- Covers the geared drive at the end of a quadcopter's arm, and comes off to change it.
- Datum: rotor axis in the seam plane; x outward, z up.
- Lower shell edge at z = 0: radius 21 round the axis, narrowing to 25 wide at x = -42.2, where the upper shell's skin ends, 11.5 high. Under the cap that shell runs on: a screw tube, 7 across, at (-36.7, 0) and a strip to it, 5 wide, both up to z = 10.1. Two 2 mm pegs stand inside the edge at (-22, ±13.5).
- Screws from below: 2 x 8 tapping at (2.6, ±16.6), through drive ears whose tops are at z = 1.5; another at (-29.5, 0) through the pod floor, inside face z = -11.8.
- Gear wheel: 27 across, z = 11.5 to 15.5. Its hub, 6.8 across, rises through the cap.
- Motor screws at x = -9.4 and -21.4 need sight from above.
- A motor connector at x = -44 to -30, y = 6 to 10, top at z = 2, must not lift by more than 1.
- The propeller turns above z = 26.
- The motor sheds 7.5 W. 400,000 a year.

The cap has to hold down the drive, let air through and stay clear of the turning wheel. I mould it in ABS, painted, with 1.2 walls and every opening drawn straight up, so the mould needs no slides.

Two bosses end at z = 1.5 and clamp the drive's ears to the lower shell. A third, long boss reaches down to the pod floor near the neck and ties the cap there.

Four windows, 12.5 wide, start at z = 9. Walls close their backs from z = 13 up, about 1.2 outside the wheel's teeth, and leave low slits for air. Six narrow vents add to them.

A 7.9 hole in a low collar clears the hub by at least half a millimetre. Two 4 mm holes lie over the motor screws, and a rib keeps the connector down.

The model, in build123d:

```python
"""Pod cap, with x from the rotor axis; HULL and MOTOR_MOUTH count x along the arm from the aircraft's middle."""

import math
from bisect import bisect
from functools import cache
from itertools import accumulate
from build123d import *

ROTOR = 126  # rotor axes from the aircraft's middle, in its own x and y
REACH = ROTOR * math.sqrt(2)
WALL = 1.2
PLAY = 0.15  # between moulded pieces
PILOT = 1.7
BOSS = 4.5
HULL = [
    (37.5, 37.5, 19.5, 19.5, 29, 22, 22, -30),
    (50, 29.5, 36, 9.5, 27.5, 42, 12, -29.5),
    (66, 24, 58, 5.5, 23.5, 62, 5.5, -27),
    (84, 19.5, 81, 4, 19, 83, 3.5, -24),
    (102, 16, 101, 3.5, 15.5, 102, 3, -21),
    (120, 13.5, 120, 2.5, 12.5, 120, 3, -17.5),
    (136, 12.5, 136, 2, 11.5, 136, 3, -15),
    (146, 13, 146, 2, 14, 146, 4, -14.5),
    (156, 16, 156, 3, 20, 156, 6.5, -14.5),
    (167, 19.5, 167, 5, 24.5, 167, 9, -14.5),
    (REACH, 21, REACH, 6, 26, REACH, 10, -14.5),
]
NECK_ROW = 6  # where the upper shell's skin ends and the pod cap begins
NECK = HULL[NECK_ROW][0]
CAP_TOP = 22.5
CAP_COLLAR = 25.4
POD_FLOOR = -13
CAP_WINDOWS, CAP_WINDOW_WIDE, CAP_WINDOW_R, CAP_SILL = (45, -45, 117, -117), 12.5, 15.8, 9
CAP_VENTS = [(-30, 7.3), (-25, 8), (-20, 9)]
CAP_DISC_AT, CAP_DISC_D, CAP_DISC_HIGH = -35, 9.5, 0.7
CAP_SCREWS = [(2.6, 16.6), (2.6, -16.6)]
NECK_SCREW = (-29.5, 0)
MOTOR_PLUG = (9, 7, 4.4, 4)
MOTOR_MOUTH = (143, 5.9, -1.5)
MODULE = 0.4
PINION_TEETH = 11
GEAR_TEETH = 66
CENTRES = MODULE * (PINION_TEETH + GEAR_TEETH) / 2
MOTOR_SCREW = 6
PLATE = 1.5


def tan(degrees):
    return math.tan(math.radians(degrees))


def polar(r, degrees):
    return r * math.cos(math.radians(degrees)), r * math.sin(math.radians(degrees))


def block(x0, x1, y0, y1, z0, z1):
    return Solid.make_box(abs(x1 - x0), abs(y1 - y0), abs(z1 - z0), Plane((min(x0, x1), min(y0, y1), min(z0, z1))))


def pin(at, z0, z1, d):
    return Solid.make_cylinder(d / 2, abs(z1 - z0), Plane((*at, min(z0, z1))))


def post(at, root, tip, d, draft=0.6):
    """A boss or core pin along z, d across at its tip and wider toward its root."""
    return Solid.make_cone(d / 2 + abs(tip - root) * tan(draft), d / 2, abs(tip - root), Plane((*at, root), z_dir=(0, 0, tip - root)))


def pilot(at, mouth, end):
    """The drafted hole for a tapping screw."""
    return post(at, mouth, end, PILOT - 2 * abs(end - mouth) * tan(0.6))


def rib(a, b, root, tip, thick=0.9, draft=0.6):
    """A drafted wall from a to b."""
    run = Vector(*b) - Vector(*a)
    side, foot = Vector(-run.Y, run.X).normalized(), thick / 2 + abs(tip - root) * tan(draft)
    corners = [Vector(*a, z) + side * w for w, z in ((-foot, root), (foot, root), (thick / 2, tip), (-thick / 2, tip))]
    return Solid.extrude(Face(Wire.make_polygon(corners)), run)


def both_sides(shapes):
    return [*shapes, *(s.mirror(Plane.XZ) for s in shapes)]


def between(rows, knots, u):
    """The row at u on a smooth curve through the given rows."""
    def slope(k):
        pairs = [(j, knots[j + 1] - knots[j]) for j in (k - 1, k) if 0 <= j < len(rows) - 1]
        return [sum((rows[j + 1][i] - rows[j][i]) / h ** 2 for j, h in pairs) / sum(1 / h for _, h in pairs) for i in range(len(rows[0]))]
    k = min(max(bisect(knots, u) - 1, 0), len(rows) - 2)
    h = knots[k + 1] - knots[k]
    t = (u - knots[k]) / h
    return [(1 + 2 * t) * (1 - t) ** 2 * a + t * (1 - t) ** 2 * h * p + t * t * (3 - 2 * t) * b + t * t * (t - 1) * h * q
            for a, b, p, q in zip(rows[k], rows[k + 1], slope(k), slope(k + 1))]


def steps(first, last, count):
    return [first + (last - first) * k / count for k in range(count + 1)]


def swapped(r):
    return r[1], r[0], r[3], r[2], r[4], r[6], r[5], r[7]


BEYOND = tuple(2 * REACH - v if i in (0, 2, 5) else v for i, v in enumerate(HULL[-2]))
FLANK = [*map(swapped, [BEYOND, *HULL[:0:-1]]), *HULL, BEYOND]
RUN = [0, *accumulate(math.dist(a[:2], b[:2]) for a, b in zip(FLANK, FLANK[1:]))]
RUN = [u - RUN[-1] / 2 for u in RUN]
AT_NECK, AT_ROTOR = RUN[len(HULL) + NECK_ROW], RUN[-2]


def seam_point(u, inset):
    here, before, after = (Vector(*between(FLANK, RUN, u + du)[:2]) for du in (0, -0.05, 0.05))
    way = (after - before).normalized() if abs(abs(u) - AT_NECK) > 1e-6 and abs(abs(u) - AT_ROTOR) > 1e-6 else Vector(1, 0) if u > 0 else Vector(0, -1)
    return here + Vector(way.Y, -way.X) * inset


def flank_section(u, side, inset):
    """From the seam up to the ridge (side 1) or down to the keel (side -1), leaning in for draft."""
    row = between(FLANK, RUN, u)
    x, y, z = row[2:5] if side > 0 else row[5:8]
    climb = (between(FLANK, RUN, u + 0.5)[4 if side > 0 else 7] - between(FLANK, RUN, u - 0.5)[4 if side > 0 else 7])
    start, high = seam_point(u, inset), Vector(0, 0, z - side * inset * math.hypot(1, climb))
    run = Vector(x, y) - start
    full, crease = (0.53, 0.11) if side > 0 else (0.64, 0.02)
    return Edge.make_bezier(start, start + run * 0.02 + high * full, start + run * 0.42 + high * (1 - crease), start + run + high)


def edge_near(face, point):
    return min(face.edges(), key=lambda e: (e.position_at(0.5) - point).length)


def flank(first, last, count, side, inset):
    """A flank through its sections, with its edges: seam, ridge, first and last section."""
    grid = [[curve.geom_adaptor().Value(v).Coord() for v in steps(0, 1, 8)] for curve in (flank_section(u, side, inset) for u in steps(first, last, count))]
    face = Face.make_surface_from_array_of_points(grid, tol=0.03, min_deg=3, max_deg=3)
    return face, *(edge_near(face, Vector(grid[i][j])) for i, j in ((count // 2, 0), (count // 2, -1), (0, 4), (-1, 4)))


def arm_end(section, round_end):
    """The faces that close an arm, square or round the rotor, and their edge in the seam."""
    other, ends = section.mirror(Plane.XZ), sorted((section @ 0, section @ 1), key=lambda p: abs(p.Z))
    foot, across = (Edge.make_line(p, (p.X, -p.Y, p.Z)) for p in ends)
    if not round_end:
        return [Face(Wire([section, across, other, foot]))], foot
    foot, top = (Edge.make_three_point_arc(p, (REACH + p.Y, 0, p.Z), (p.X, -p.Y, p.Z)) for p in ends)
    return [Face.revolve(other, 180, Axis((REACH, 0, 0), (0, 0, 1))), Face(Wire([across, top]))], foot


def sewn(faces):
    return Solid(Shell(faces)).fix()


@cache
def dome(inset=0.0):
    """The pod above the seam, from the neck outward, moved so that x starts at the rotor axis."""
    face, seam, ridge, neck, section = flank(AT_NECK, AT_ROTOR, 12, 1, inset)
    (nose, foot), (back, line) = arm_end(section, True), arm_end(neck, False)
    faces = [*both_sides([face]), Face.make_surface_from_curves(ridge, ridge.mirror(Plane.XZ)), *nose, *back, Face(Wire([*both_sides([seam]), foot, line]))]
    return (sewn(faces) - block(0, 300, -50, 50, CAP_TOP - inset, 50)).solid().moved(Pos(-REACH, 0))


def notch(at, heading, sill, wide, radius, reach=9.0, high=22.0):
    """A window or vent that steel forms from above: open toward heading, with a rounded sill, drafted cheeks and a leaning back."""
    lean = high * tan(2.5)
    outline = Face(Wire.make_polygon([(0, -wide / 2, 0), (0, wide / 2, 0), (0, wide / 2 + lean, high), (0, -wide / 2 - lean, high)]))
    outline = outline.fillet_2d(radius, outline.vertices().group_by(Axis.Z)[0])
    steel = Solid.extrude(outline.moved(Pos(-2, 0)), (reach + 2, 0, 0)).split(Plane((0, 0, 6), z_dir=(1, 0, tan(4))))
    return steel.moved(Location((*at, sill), (0, 0, heading)))


def cap_openings():
    """The four windows and six vents of a pod cap."""
    back = post((0, 0), CAP_SILL - 1, CAP_TOP + 10, 2 * CAP_WINDOW_R - 1.8, 2)
    windows = [notch(polar(12, a), a, CAP_SILL, CAP_WINDOW_WIDE, 1.2, 11) - back for a in CAP_WINDOWS]
    return [*windows, *both_sides([notch(at, 125, 3.5, 1.5, 0.7, 9) for at in CAP_VENTS])]


with BuildPart() as backs:  # walls behind the windows
    for z, inner, spread in ((CAP_SILL + 4, CAP_WINDOW_R - 1.1, 27), (CAP_TOP, CAP_WINDOW_R - 1.4, 29)):
        with BuildSketch(Plane.XY.offset(z)):
            with BuildLine():
                arcs = [CenterArc((0, 0), r, -spread, 2 * spread) for r in (inner, CAP_WINDOW_R + 0.5 + (z - CAP_SILL - 4) * tan(1))]
                for end in (0, 1):
                    Line(arcs[0] @ end, arcs[1] @ end)
            make_face()
    loft()
with BuildPart() as room:
    add(dome(WALL))
    add([backs.part.rotate(Axis.Z, a) for a in CAP_WINDOWS], mode=Mode.SUBTRACT)
    add([*(post(at, CAP_TOP, PLATE, BOSS - 0.2) for at in CAP_SCREWS), *both_sides([rib((2.8, 18), (3.3, 21), CAP_TOP, PLATE + 0.5, 1.8)])], mode=Mode.SUBTRACT)
    x, y, z = MOTOR_MOUTH[0] - 2.5 - REACH, MOTOR_MOUTH[1], MOTOR_MOUTH[2] + MOTOR_PLUG[1] / 2 + PLAY
    add(rib((x, y), (x, 14), 12, z), mode=Mode.SUBTRACT)  # it keeps the motor's socket in its notch
with BuildPart() as cap:
    add(dome())
    add(post((CAP_DISC_AT, 0), 5, 20, CAP_DISC_D - 0.5, 2) & dome().moved(Pos(0, 0, CAP_DISC_HIGH)))  # raised disc on the neck
    add(post((0, 0), CAP_TOP - 0.5, CAP_COLLAR, 10.2, 2))
    add(room.part, mode=Mode.SUBTRACT)
    add(post(NECK_SCREW, CAP_TOP, POD_FLOOR + WALL, BOSS - 0.5, 0.7) & (dome(WALL / 2) + pin(NECK_SCREW, POD_FLOOR, 1, 2 * BOSS)))
    add([*cap_openings(), block(NECK - REACH - 1, NECK - REACH + PLAY, -20, 20, -1, 20)], mode=Mode.SUBTRACT)
    add([post((0, 0), CAP_TOP - 2, CAP_COLLAR + 1, 7.9, 1), *(pin((-CENTRES + way * MOTOR_SCREW, 0), 15, CAP_COLLAR, 4) for way in (-1, 1)),
         *(pilot(at, PLATE, 12) for at in CAP_SCREWS), pilot(NECK_SCREW, POD_FLOOR + WALL, 3)], mode=Mode.SUBTRACT)

result = cap.part
```
